A gas stay holds up an instrument's lid, and its lower end needs an anchor on the cabinet's deck.

The stay's eye turns on a bought shoulder screw, 6 mm with an M5 thread 9.5 mm long. Its axis is 16 mm above the deck and runs sideways. The shoulder must end 5 mm inboard of the eye's middle plane. The deck and its backing are 3 mm of steel together, with two 4.5 mm holes 17 mm apart, fore and aft of the pin, in a line 11 mm inboard of the eye's plane. M4 x 8 screws come up through them. Inboard, the lid's frame begins 23 mm from the eye's plane.

With the lid shut the stay pushes toward the rear with about 78 N. A shove on the open lid pulls almost straight up with 120 N. 200 a year.

Both threads want depth, and the pin stands out to one side, so a solid block is simpler than a bent bracket. I mill it from 6061 flat bar, 12 x 26 x 24 mm.

The M5 hole runs right through the 12 mm thickness, 16 mm up, and takes the whole 9.5 mm of thread. Two M4 holes enter from below, threaded 7 mm deep; they end 4 mm short of the pin's hole in height.

The upward pull is the hard case. It acts 11 mm outside the screws, and the block heels on its inner edge, 6 mm beyond them. The screws then carry 120 x 17 / 6 = 340 N, or 170 N each. With 5 mm engaged, the aluminium thread sees about 5 MPa in shear. A thinner block would shorten that 6 mm heel and raise the pull.

CAD program (CadQuery, mm):

```python
"""Stay foot."""

import cadquery as cq

PITCH = {3: 0.5, 4: 0.7, 5: 0.8, 6: 1, 8: 1.25}
STAY_BLOCK = (12, 26, 24)
STAY_EYE = 16
STAY_SCREWS = 17
STAY_THREAD = (7, 9.5)
SIDES = (-1, 1)

STAY_HOLES = [(0, s * STAY_SCREWS / 2) for s in SIDES]


def tapped(body, places, d, thread, depth, pitch=None):
    """Blind tapped holes: the thread at its major diameter, and the core hole beyond it."""
    for diameter, length in ((d, thread), (d - (pitch or PITCH[d]), depth)):
        body = (
            body.faces("<Z")
            .workplane(origin=(0, 0, 0))
            .pushPoints(places)
            .hole(diameter, length)
        )
    return body


foot = cq.Workplane("XY").box(*STAY_BLOCK, centered=(True, True, False))
foot = tapped(foot, STAY_HOLES, 4, *STAY_THREAD)
foot = foot.faces(">X").workplane(origin=(0, 0, STAY_EYE)).hole(5)  # M5

result = foot
```
